This is the lower half of the weatherproof skin on an outdoor 35 kV cable end. It keeps rain off the insulation, lengthens the leakage path and seals on a jacket of up to 80 mm. It is stored stretched on a core; design that stored shape. x runs from the core's lug end.

- Core: 74 mm outside to x = 403 mm, widening to 94 mm at 438 mm and straight to its end at 501 mm.
- A rubber tube lies on the core from x = 275 to 408 mm, 76.8 mm outside, with a hump of 80.8 mm from 340 to 388 mm.
- The upper half of the skin covers x = 210 to 236 mm of this part.
- Leave at least 20 mm of core bare at the wide end.
- Packed diameter: 120 mm at most.

Sun, rain and dirt are constant. Yearly quantity is 20,000.

Dirt, sun and surface discharge call for a track-resistant silicone. It is moulded in liquid silicone at a smaller size with its skirts standing, then stretched onto the core, which folds them toward the wide end.

The sleeve runs from x = 210 to 471 mm and leaves about 30 mm of core bare. Its wall is mostly 1.9 mm, and its bore follows the core, the tube and the hump, 0.5 mm tighter in radius so that it grips. The last 33 mm lie on the full 94 mm diameter and become the cuff that closes on the jacket.

Four skirts lengthen the leakage path. The first rises at x = 250 mm, 14 mm clear of the upper half's edge. The second is smaller, 90 mm across when folded against 96 to 98 mm for the others, so that drips from the first can fall past it. All stay inside 120 mm. Skirts are 2 mm thick with rounded rims.

The model, in CadQuery:

```python
"""Lower insulator."""

import math

import cadquery as cq

PITCH = 5
NARROW_R, WIDE_R = 37, 47  # 66 and 85 clear inside, for ICEA S-94-649 cable: insulation 38.9 to 58.9, jacket with its folded neutrals to 80
LENGTHS, LENGTH_TURNS = 3, 26.5  # the winder holds 6 m of ribbon, so the narrow zone is spliced from lengths, under the rubber
NARROW_TURNS = 1
TAPER_TURNS = 7
FIRST_TURN = 3
TAPER_FROM = FIRST_TURN + (LENGTHS * LENGTH_TURNS + NARROW_TURNS) * PITCH - PITCH / 2
TAPER_TO = TAPER_FROM + TAPER_TURNS * PITCH
WALL, GRIP = 1.9, 0.5  # each sleeve is drawn GRIP into what it squeezes
LAYER = WALL - GRIP
BORE_R, BODY_R, LAP_R = NARROW_R - GRIP, NARROW_R + LAYER, NARROW_R + 2 * LAYER
RUBBER_TO = 471
LAP_FROM = 210
RAMP, BLEND, SWELL, EDGE = 9, 12, 25, 0.5
TUBE_FROM = 275
TUBE_TO, CREASE, CREASE_BLEND = 408, 411, 3  # the stress tube's end shows through the insulator
COMPOUND_FROM, COMPOUND_TO, COMPOUND_T = 340, 388, 2
COMPOUND_R = NARROW_R + COMPOUND_T
HUMP_R = COMPOUND_R + 2 * LAYER
LOWER_SKIRTS = [(250, 287, BODY_R, 42.2, 48), (288, 315, LAP_R, 42.3, 45), (314, 348, LAP_R, 43, 49), (346, 381, HUMP_R, 45, 49)]
SKIRT_T, SKIRT_RISE, FLARE, ROOT_BLEND, SHOULDER_BLEND, RIM_BLEND = 2, 1.5, 10, 6, 18, 0.9
THROAT = 11  # from the root to the end of the gap under the skirt


def core_r(x):
    """The main core's outside, over the edges of its turns: narrow, tapered, wide."""
    return NARROW_R + (WIDE_R - NARROW_R) * min(max((x - TAPER_FROM) / (TAPER_TO - TAPER_FROM), 0), 1)


def lifted(contour, by):
    return [(x, r + by, blend) for x, r, blend in contour]


def skirts(rows):
    """The contour over each folded skirt: root, shoulder, flare, round rim, underside and throat."""
    contour = []
    for root, rim, sleeve_r, shoulder_r, rim_r in rows:
        flare_r, gap = shoulder_r + SKIRT_RISE, shoulder_r - SKIRT_T - sleeve_r
        contour += [(root, sleeve_r, ROOT_BLEND), (root + RAMP, shoulder_r, SHOULDER_BLEND), (rim - FLARE, flare_r, SWELL),
                    (rim - EDGE, rim_r, RIM_BLEND), (rim, rim_r - SKIRT_T, RIM_BLEND), (rim - FLARE, flare_r - SKIRT_T, SWELL),
                    (root + THROAT, sleeve_r + gap, 0.45 * gap), (root + THROAT, sleeve_r, 0.45 * gap)]
    return contour


def blended(outline):
    """The closed outline with each corner rounded to its blend radius; the first corner is sharp."""
    profile = cq.Workplane("XY").moveTo(*outline[0][:2])
    for before, (x, r, blend), after in zip(outline, outline[1:], outline[2:] + outline[:1]):
        if not blend:
            profile = profile.lineTo(x, r)
            continue
        corner = cq.Vector(x, r)
        back_dir = (cq.Vector(*before[:2]) - corner).normalized()
        on_dir = (cq.Vector(*after[:2]) - corner).normalized()
        half = back_dir.getAngle(on_dir) / 2
        start = corner + back_dir * (blend / math.tan(half))
        middle = corner + (back_dir + on_dir).normalized() * (blend / math.sin(half) - blend)
        end = corner + on_dir * (blend / math.tan(half))
        profile = profile.lineTo(start.x, start.y).threePointArc((middle.x, middle.y), (end.x, end.y))
    return profile.close()


POCKET = [(COMPOUND_FROM, NARROW_R, 0), (COMPOUND_FROM, COMPOUND_R, 0), (COMPOUND_TO, COMPOUND_R, 0), (COMPOUND_TO, NARROW_R, 0)]
HUMP_UP = [(COMPOUND_FROM - RAMP, BODY_R, BLEND), (COMPOUND_FROM, COMPOUND_R + LAYER, BLEND)]
HUMP_DOWN = [(COMPOUND_TO, COMPOUND_R + LAYER, BLEND), (COMPOUND_TO + RAMP, BODY_R, BLEND)]
TAPER_FOOT = [(TAPER_FROM, NARROW_R, SWELL), (TUBE_TO, core_r(TUBE_TO), 0)]
CUFF = [(CREASE, core_r(CREASE), CREASE_BLEND), (TAPER_TO - PITCH / 2, WIDE_R, 2 * SWELL), (RUBBER_TO, WIDE_R, 0)]
TUBE_BORE = [(TUBE_FROM, BORE_R, 0), *lifted(POCKET + TAPER_FOOT, -GRIP)]
TUBE_BACK = [(TUBE_FROM, BODY_R, 0), *HUMP_UP, *HUMP_DOWN, *lifted(TAPER_FOOT, LAYER)]
LOWER_BORE = [(LAP_FROM, BORE_R, 0), TUBE_BORE[0], *lifted(TUBE_BACK, -GRIP), TUBE_BORE[-1], *lifted(CUFF, -GRIP)]
LOWER_BACK = [(LAP_FROM, BODY_R, 0), *skirts(LOWER_SKIRTS[:1]), (TUBE_FROM - RAMP, BODY_R, BLEND), (TUBE_FROM - WALL, LAP_R, BLEND),
              *skirts(LOWER_SKIRTS[1:3]), *lifted(HUMP_UP, LAYER), *skirts(LOWER_SKIRTS[3:]), *lifted(HUMP_DOWN, LAYER),
              (TAPER_FROM, LAP_R, SWELL), (TUBE_TO, core_r(TUBE_TO) + 2 * LAYER, ROOT_BLEND), *lifted(CUFF, LAYER)]

outline = LOWER_BORE + LOWER_BACK[::-1]
result = blended(outline).revolve(360, (0, 0, 0), (1, 0, 0))
```
